A clay extruder of about 12 kg hangs upright in front of a robot's tool flange, and this is the backbone that carries it. We build 1,000 a year.

Take the tool axis as zero height and the front of the flange adapter as zero depth. The adapter takes two M10 screws, 80 above and 80 below the axis. The barrel is 82 across, its centreline at depth 59, from height −490 to 60. Two clips hold it, with M8 threads facing the adapter at −135 and −456. The drive's gearbox spans 100 to 160, its back at depth 19, and reaches 47 to one side of centre; it has four M6 threads, ±27 sideways, at 112 and 148. A separate 15 mm spacer goes between it and the backbone. The nozzle, at −562, can catch the work with 100 N towards or away from the adapter, and the print shouldn't show it. Clay gets everywhere, so it must wipe clean.

Stiffness over the long lower end decides this one. A flat strip 104 × 4 mm has a second moment of 555 mm⁴. With both edges folded forward to 35 mm overall depth it has about 68,000. From the lower M10 screw to the nozzle is 482 mm; taken as one cantilever, 100 N there bends the folded section 0.26 mm and the flat one some 32 mm.

So it's a U of 4 mm mild steel, laser-cut and folded with a 5 mm inside radius, 725 mm long from −470 to 255. It is open at the front and both ends, so it can be wiped out.

Inside it is 96 mm wide. That clears the gearbox by 1 mm on its long side and the barrel by 7 mm each side.

All holes are in the web and cut with the blank: two of 11 mm for the adapter, two of 9 for the clips, four of 6.6 for the gearbox. Two slots sit above them.

The model, in CadQuery:

```python
"""Channel. x runs forward from 13 behind the adapter's front; z runs up from the channel's middle, 107.5 below the tool axis."""

import cadquery as cq


def grid(us, vs):
    return [(u, v) for u in us for v in vs]


ADAPTER_T = 13
GEARBOX_SCREWS = grid((-27, 27), (112, 148))
BAND_HEIGHTS = (-135, -456)
CHANNEL_T, CHANNEL_W, CHANNEL_Z = 4, 104, (-470, 255)
CHANNEL_MID = sum(CHANNEL_Z) / 2
CHANNEL_FRONT = 48
BEND_R = 5  # inside the bends

web_front = ADAPTER_T + CHANNEL_T
outer, inner = CHANNEL_W / 2, CHANNEL_W / 2 - CHANNEL_T

channel = (
    cq.Workplane("XY")
    .polyline([
        (CHANNEL_FRONT, -outer), (ADAPTER_T, -outer), (ADAPTER_T, outer), (CHANNEL_FRONT, outer),
        (CHANNEL_FRONT, inner), (web_front, inner), (web_front, -inner), (CHANNEL_FRONT, -inner),
    ])
    .close()
    .extrude((CHANNEL_Z[1] - CHANNEL_Z[0]) / 2, both=True)
    .edges("|Z").edges(">>X[1]").fillet(BEND_R)
    .edges("|Z").edges("<X").fillet(BEND_R + CHANNEL_T)
)

# Holes and slots through the web, placed by their heights from the tool axis
web = cq.Workplane("YZ", origin=(0, 0, -CHANNEL_MID))
for d, spots in ((11, grid([0], (-80, 80))), (9, grid([0], BAND_HEIGHTS)), (6.6, GEARBOX_SCREWS)):
    channel = channel.cut(web.pushPoints(spots).circle(d / 2).extrude(web_front + 1))
channel = channel.cut(web.pushPoints([(-27, 220), (27, 220)]).slot2D(40, 9, 90).extrude(web_front + 1))

result = channel
```
